- One pole of a truck's automatic charging point. A station's sprung shoe presses on it from the side and wipes across its face.
- Current: 100 A at 24 V, for long periods. The contact is dead when nothing is docked.
- Seat: a pocket in an insulating block, 88.6 x 28.6 mm with 6 mm corner radii, 3 mm deep. The face must stand at least 2 mm out of it.
- Two M6 threads in the block, 64 mm apart on the pocket's long centre line.
- A 25 mm² lead comes through a 14 mm hole at the pocket's centre and ends on the contact's back.
- Nothing may stand above the wiping face.
- Indoor air, some dust; the face wears.
- 120 a year, two a truck.

Copper carries the current with little heat and takes a brazed lead. A bar 28 mm wide and 6 mm thick has 168 mm² of section, so 100 A is only 0.6 A/mm², far less than in the lead.

Wear and screw heads set the 6 mm thickness. Half of it lies in the pocket, which keeps the contact from turning, and 3 mm stands out for the shoe. The countersinks for M6 are 4.5 mm deep and leave 1.5 mm of copper under the heads. They are cut wide, at 15.6 mm, so the heads, at most 13.44 mm wide, sit at least 1.08 mm below the new face.

Wear asks for that depth. The face can wear by 1 mm before it stands only 2 mm out of the block, and even then the heads are at least 0.08 mm below it. Countersinks 13.6 mm wide would sink the largest heads by only 0.08 mm in the new face. With any more wear than that, the steel heads would stand above it and the shoe could catch on them.

The outline is 88 x 28 mm with 6 mm corners, which gives 0.3 mm of play all round in the pocket. It is laser-cut from sheet and then countersunk. The back stays flat, so the lead can be brazed at its middle, over the hole.

CAD program (FreeCAD, mm):

```python
"""Charging contact."""

import math

import FreeCAD as App
import Part
from FreeCAD import Vector

CONTACT_SIZE = (88, 28, 6)
CONTACT_SCREW_PITCH = 64
CLEAR = {3: 3.4, 4: 4.5, 5: 5.5, 6: 6.6, 8: 9, 10: 11, 12: 13.5, 16: 17.5}


def pair(pitch, middle=0):
    return middle + pitch / 2, middle - pitch / 2


CONTACT_HOLES = [(x, 0) for x in pair(CONTACT_SCREW_PITCH)]


def countersink_hole(point, radius, sink_radius, depth, angle):
    down = Vector(0, 0, -1)
    hole = Part.makeCylinder(radius, depth, point, down)
    sink_depth = sink_radius / math.tan(math.radians(angle / 2))
    sink = Part.makeCone(sink_radius, 0, sink_depth, point, down)
    return hole.fuse(sink)


def make_charging_contact():
    """Its lead is brazed to its back"""
    length, width, thickness = CONTACT_SIZE
    part = Part.makeBox(length, width, thickness, Vector(-length / 2, -width / 2, 0))
    corners = [e for e in part.Edges if abs(e.BoundBox.ZLength - thickness) < 0.01]
    part = part.makeFillet(6, corners)
    for x, y in CONTACT_HOLES:
        # keeps the heads below the face until 1 has worn off
        part = part.cut(countersink_hole(Vector(x, y, thickness), CLEAR[6] / 2, 7.8, 2 * thickness, 90))
    return part


result = make_charging_contact()
Part.show(result)
```
